Close the battery pack of a small drone for good: users mustn't get at the pouch cell, and a 1 m fall mustn't open the pack. Datum: the tray's rim in the welded pack, at the middle of its front edge; y runs back, z up; mm.
- Tray: ABS, 30.4 × 70 outside, walls 1 thick. For an ultrasonic weld its rim is moulded at z −0.15, with a ridge 0.8 wide and 0.35 high that melts and fills the seam up to z 0.
- Drone's bay: 1.2 free above the rim.
- Cell: y 11 to 66, top at z −0.5. It swells a little and mustn't be pressed.
- Latch tongue in the tray's floor: 20 wide, root at y 48.3, tip at y 67.3, its top there at z −11.45. It has to rise 0.7 at y 63, but never reach the cell, whose liner lies at z −10.
- Power socket in the front: body 10 wide, flange 12 wide with its back at y 1.95, z −5 to 0. Plugging pushes it rearward with 10 N.
- 100,000 a year.

Screws would need bosses that the pack has no room for, and a snap could be opened. I weld the lid on by ultrasound, so it is ABS like the tray. The plate is 1 mm thick and leaves 0.2 mm to the bay and 0.5 mm to the cell.

A lip 0.8 mm deep locates it inside the tray's walls with 0.1 mm of play. It is left out at the front, where the socket stands.

Behind the cell a cross wall hangs down from y 66.5 to 67.3. It shuts the cell in, and its edge at z −10 stops the tongue's tip after 1.45 mm. At y 63, on the bent tongue, that still allows about 1 mm, more than the 0.7 needed.

This wall stands 0.5 mm behind the cell. The lip's play of 0.1 mm can take up a gap of only 0.1 mm, and a cell that is a little long or set back is then pressed; from 0.5 mm it leaves 0.4 mm for such a cell. The wall is 0.8 mm thick at the plate and, with its draft, about 0.6 mm at its edge, which still lies over the tongue's tip.

Two ribs, 1 mm thick and 3.8 mm long, stand 0.15 mm behind the socket's flange. Each takes 5 N at 2.5 mm below the plate: 12.5 N mm on 2.4 mm³ is about 5 MPa. Everything hangs from one face, so the mould stays simple.

The model, in build123d:

```python
"""Battery lid. Its lip locates it all round in the tray, to which it is welded; it doesn't touch the cell. z = 0 is the seam, and y = 0 lies 6 behind the tray's front edge. CELL_Z, PACK_TOP and BLADE_Z are heights in the drone, where the seam lies at 17.3."""

from build123d import *

WALL = 1
DRAFT = 1
CELL, CELL_Y, CELL_Z = (28, 55, 9), 32.5, 7.8  # its size, middle and underside
LINER = (25, CELL[1], 0.5)  # the pack's inner floor
PACK_W = 30.4
PACK_FRONT = -6
PACK_REAR = 64
PACK_TOP = 18.3
WELD_LIP = 0.8
LATCH_TIP = 61.3
BLADE_Z = 14.8


def outline(points, radius=0):
    """A sketch through points, with its corners rounded."""
    with BuildSketch() as sketch:
        with BuildLine():
            Polyline(*points, close=True)
        make_face()
        if radius:
            fillet(sketch.vertices(), radius)
    return sketch.sketch if sketch.face().normal_at().Z > 0 else Sketch([-sketch.face()])


def oblong(x0, x1, y0, y1, radius=0):
    return outline([(x0, y0), (x1, y0), (x1, y1), (x0, y1)], radius)


def prism(sketch, z0, z1, lean=DRAFT):
    """The sketch at z0, drawn to z1 and narrowing on the way."""
    with BuildPart() as solid:
        with BuildSketch(Plane.XY.offset(z0)):
            add(sketch)
        extrude(amount=abs(z1 - z0), dir=(0, 0, z1 - z0))
        if lean:
            flanks = [face for face in solid.faces() if abs(face.normal_at().Z) < 0.5]
            draft(flanks, Plane((0, 0, z0), z_dir=(0, 0, z1 - z0)), lean)
    return solid.part


def pack_plan(wall=0):
    return oblong(wall - PACK_W / 2, PACK_W / 2 - wall, PACK_FRONT + wall, PACK_REAR - wall, max(2 - wall, 0.3))


rim, inside = PACK_TOP - WALL, PACK_W / 2 - WALL - 0.3
with BuildPart() as lid:
    add(prism(pack_plan(), 0, WALL, 0))
    chamfer(lid.edges().group_by(Axis.Z)[-1], 0.3)
    with BuildSketch():
        add(pack_plan(WALL + 0.1))
        add([pack_plan(2 * WALL), oblong(-6.3, 6.3, PACK_FRONT, 0)], mode=Mode.SUBTRACT)
    extrude(amount=-WELD_LIP)
    add(prism(oblong(-inside, inside, CELL_Y + CELL[1] / 2 + 0.5, LATCH_TIP), 0, CELL_Z - LINER[2] - rim, 0.5))  # shuts the cell in, with room for a long one, and stops the latch short of it
    add([prism(oblong(s * 5.2, s * 6.2, PACK_FRONT + 2.1, PACK_FRONT + 5.9), 0, BLADE_Z - 2.5 - rim, 0.5) for s in (1, -1)])  # take the thrust of the socket's flange

result = lid.part
```
